Contest payloads ride inside a boat's dry box and must not shift. Design what they sit in; one a year.

- Payload: 2 kg, up to 130 × 70 × 60, changed often. The boat may be carried on its side, so allow 20 N in any direction.
- It stands on a soft mat 2 mm thick, which is glued in.
- Below is a flat tray with two holes for M4 screws, 170 apart, centred under the payload.
- Two 20 mm straps come up through the tray, 22 either side of the line through those holes. Their slots begin 77 from the centre.
- Free floor: 200 along that line by 90 across. Screw heads 9 wide stand 96 out from the centre, at 36 to one side of the line and 30 to the other.

The straps hold the payload down, so the pan itself only has to stop it sliding. It is a shallow tray, 150 × 80 inside and 20 high, with a 2 mm floor and walls. After the mat, 16 mm of wall still stands beside the payload, enough to carry 20 N spread along a side.

The outside is 154 long, so its ends stand exactly at the strap slots and the straps rise straight up against them.

Two rounded lugs, 3 thick and 12 wide, carry the 4.5 holes at 170. They lie on the centreline, between the straps and clear of the neighbouring screw heads.

All of it rises from one flat face without overhangs, so a filament printer makes it in PETG with no supports.

CAD program (FreeCAD, mm):

```python
"""Payload pan. Its walls keep a payload from sliding, and two straps hold it down on the mat."""

import FreeCAD as App
import Part
from FreeCAD import Vector

CLEAR = {2.5: 2.9, 3: 3.4, 4: 4.5, 5: 5.5, 6: 6.6}  # clearance holes
PAN_SIZE = (154, 84, 20)
PAN_T = 2
PAN_PITCH = 170
TAB_T = 3


def rounded_box(length, width, height, radius, z=0):
    box = Part.makeBox(length, width, height, Vector(-length / 2, -width / 2, z))
    upright = [e for e in box.Edges if e.BoundBox.ZLength > height / 2]
    return box.makeFillet(radius, upright)


def slot(pitch, width, height):
    x, r = pitch / 2, width / 2
    outline = Part.Wire([
        Part.LineSegment(Vector(-x, -r, 0), Vector(x, -r, 0)).toShape(),
        Part.Arc(Vector(x, -r, 0), Vector(x + r, 0, 0), Vector(x, r, 0)).toShape(),
        Part.LineSegment(Vector(x, r, 0), Vector(-x, r, 0)).toShape(),
        Part.Arc(Vector(-x, r, 0), Vector(-x - r, 0, 0), Vector(-x, -r, 0)).toShape(),
    ])
    return Part.Face(outline).extrude(Vector(0, 0, height))


length, width, height = PAN_SIZE
pan = rounded_box(length, width, height, 3 + PAN_T)
pan = pan.fuse(slot(PAN_PITCH, 12, TAB_T)).removeSplitter()
pan = pan.cut(rounded_box(length - 2 * PAN_T, width - 2 * PAN_T, height, 3, PAN_T))
for x in (-PAN_PITCH / 2, PAN_PITCH / 2):
    pan = pan.cut(Part.makeCylinder(CLEAR[4] / 2, TAB_T + 2, Vector(x, 0, -1)))

result = pan.removeSplitter()
Part.show(result)
```
